We need 300 a year of a part that holds an 80 mm fan over a finned heat sink and makes all its air pass between the fins. From the centre of the sink's underside, the sink's base is 80 x 114 mm and 6 mm thick, with M4 clearance holes 52 mm either way along its length; the fins run across the 80 mm, fill 81.5 mm of the length and end 40 mm up. The fan weighs 90 g, has a 76 mm bore and M4 screws on a 71.5 mm square that need a thread to bite in, and one of the two sinks in each product hangs on a tray that rocks.

A hat bent from one sheet covers the fins' sides and tops and leaves both fin ends open, so air can only pass along the channels. Inside it is 84 mm wide and its roof lies 41 mm above the sink's underside, which leaves about 1 mm over the fins.

The sheet is 3 mm aluminium, thick enough to tap M4 for the fan directly, so there are no nuts to hold inside. Its feet lie on the sink's base, and the sink's own screws pass through them. Their 7 mm heads clear the bend by 0.5 mm.

The air hole is 70 mm, not the fan's 76 mm. In a hat 80 mm long, 76 mm would leave strips only 2 mm wide at the open ends, and 70 mm leaves 5 mm.

Laser cutting and four bends need no special tool. The six screw holes lie less than 2 mm from the bends, which would pull them oval, so they aren't cut in the flat sheet but drilled after bending: two of 4.5 mm in the feet, and four of 3.3 mm in the roof, which are then tapped M4.

CAD program (CadQuery, mm):

```python
"""Sink shroud. A hat over the fins; it carries the fan and leads all its air through them."""

import cadquery as cq

FAN_PITCH = 71.5
SINK_S = 80
SINK_L = 114
SINK_BASE = 6
SINK_SCREWS = 52
SHROUD_T, SHROUD_HALF, SHROUD_TOP, SHROUD_BORE = 3, 42, 44, 70
FAN_THREAD = 4
CLEARANCE = {4: 4.5}


def along_x(corners):
    """Picks the edges along x that pass through (|y|, z)."""
    return lambda e: any(
        abs(abs(e.Center().y) - y) < 0.01 and abs(e.Center().z - z) < 0.01 for y, z in corners
    )


t, outer = SHROUD_T, SHROUD_HALF + SHROUD_T
half = [
    (SHROUD_HALF, SHROUD_TOP - t),
    (SHROUD_HALF, SINK_BASE),
    (SINK_L / 2, SINK_BASE),
    (SINK_L / 2, SINK_BASE + t),
    (outer, SINK_BASE + t),
    (outer, SHROUD_TOP),
]

# the bent sheet
part = (
    cq.Workplane("YZ")
    .polyline([*half, *[(-y, z) for y, z in reversed(half)]])
    .close()
    .extrude(SINK_S / 2, both=True)
)
part = (
    part.edges("|X")
    .filter(along_x([(SHROUD_HALF, SHROUD_TOP - t), (outer, SINK_BASE + t)]))
    .fillet(t)
)
part = (
    part.edges("|X")
    .filter(along_x([(SHROUD_HALF, SINK_BASE), (outer, SHROUD_TOP)]))
    .fillet(2 * t)
)

# air opening, fan threads and ear holes
top = cq.Plane(origin=(0, 0, SHROUD_TOP), xDir=(1, 0, 0), normal=(0, 0, 1))
depth = SHROUD_TOP - SINK_BASE + 1
tools = (
    cq.Workplane(top)
    .circle(SHROUD_BORE / 2)
    .extrude(-depth)
    .rarray(FAN_PITCH, FAN_PITCH, 2, 2)
    .circle(FAN_THREAD / 2)
    .extrude(-depth)
    .pushPoints([(0, -SINK_SCREWS), (0, SINK_SCREWS)])
    .circle(CLEARANCE[4] / 2)
    .extrude(-depth)
)

result = part.cut(tools)
```
